In a hand air pump, this valve passes each puff from the bulb to the hose and holds 40 kPa back between strokes, whichever way up the pump is. It lives in a brass body: measured from the body's mouth on the bulb side, a pocket 6.5 mm across is 4.0 mm deep, and a 5 mm chamber runs on to 11 mm and ends in a drill point with a 2 mm outlet. A plastic ring 2 mm thick, with a 4.5 mm bore and a 1 mm bar across it, fills the outer half of the pocket and holds the valve in. A weak hand must be able to open it. The air carries traces of oil, and 20,000 pumps are built a year.

The valve must shut in any position, so it needs its own spring. One piece of soft nitrile rubber, which stands oil, can be spring, flap and seal together.

It is a sleeve 4.2 mm across with a 0.8 mm wall and a closed tip. A knife slit 6.7 mm from the lip end cuts 3.2 mm deep across it and leaves the last 1 mm, where the 0.8 mm wall is the hinge. Air from the bulb lifts the tip like a lid; pressure from the hose pushes it shut. The sleeve is 8 mm long, which leaves the flap room to swing in the chamber.

The lip is 2.4 mm thick in the 2 mm that the ring leaves, so it is squeezed by 0.4 mm and seals the pocket. At 6.2 mm across, and with a flared mouth, it has somewhere to go. The flare also keeps the bore clear of the bar.

It is moulded closed and slit afterwards against a depth stop.

CAD program (FreeCAD, mm):

```python
"""Outlet check valve. A closed rubber sleeve, slit across so that its tip is a flap: the bulb's air lifts it, the hose's presses it shut.

Drawn unsqueezed, with the lip end at z = 0 and the tip up. In the body the lip end lies against the ring, 2 mm in from the mouth, and the tip points to the outlet.
"""

import math

import FreeCAD as App
import Part
from FreeCAD import Vector

RETAINER_BORE = 4.5
SLEEVE_D = 4.2
SLEEVE_L = 8
SLEEVE_WALL = 0.8
SLEEVE_LIP_D = 6.2
SLEEVE_LIP_L = 2.4
SLIT = 0.02
SLIT_AT = 6.7
SLIT_DEPTH = 3.2
slit = True

bore = SLEEVE_D / 2 - SLEEVE_WALL
valve = Part.makeCylinder(SLEEVE_LIP_D / 2, SLEEVE_LIP_L)
valve = valve.fuse(Part.makeCylinder(SLEEVE_D / 2, SLEEVE_L)).removeSplitter()
valve = valve.cut(Part.makeCylinder(bore, SLEEVE_L - SLEEVE_WALL))
# the flared mouth clears the retainer's bar, and gives the squeezed lip room
flare_l = RETAINER_BORE / 2 / math.tan(math.radians(82 / 2))
valve = valve.cut(Part.makeCone(RETAINER_BORE / 2, 0, flare_l))
if slit:  # a knife cut that takes no rubber away and lies shut at rest, drawn as a hairline
    valve = valve.cut(
        Part.makeBox(
            SLEEVE_LIP_D,
            2 * SLIT_DEPTH,
            SLIT,
            Vector(-SLEEVE_LIP_D / 2, SLEEVE_D / 2 - SLIT_DEPTH, SLIT_AT - SLIT / 2),
        )
    )

result = valve
Part.show(result)
```
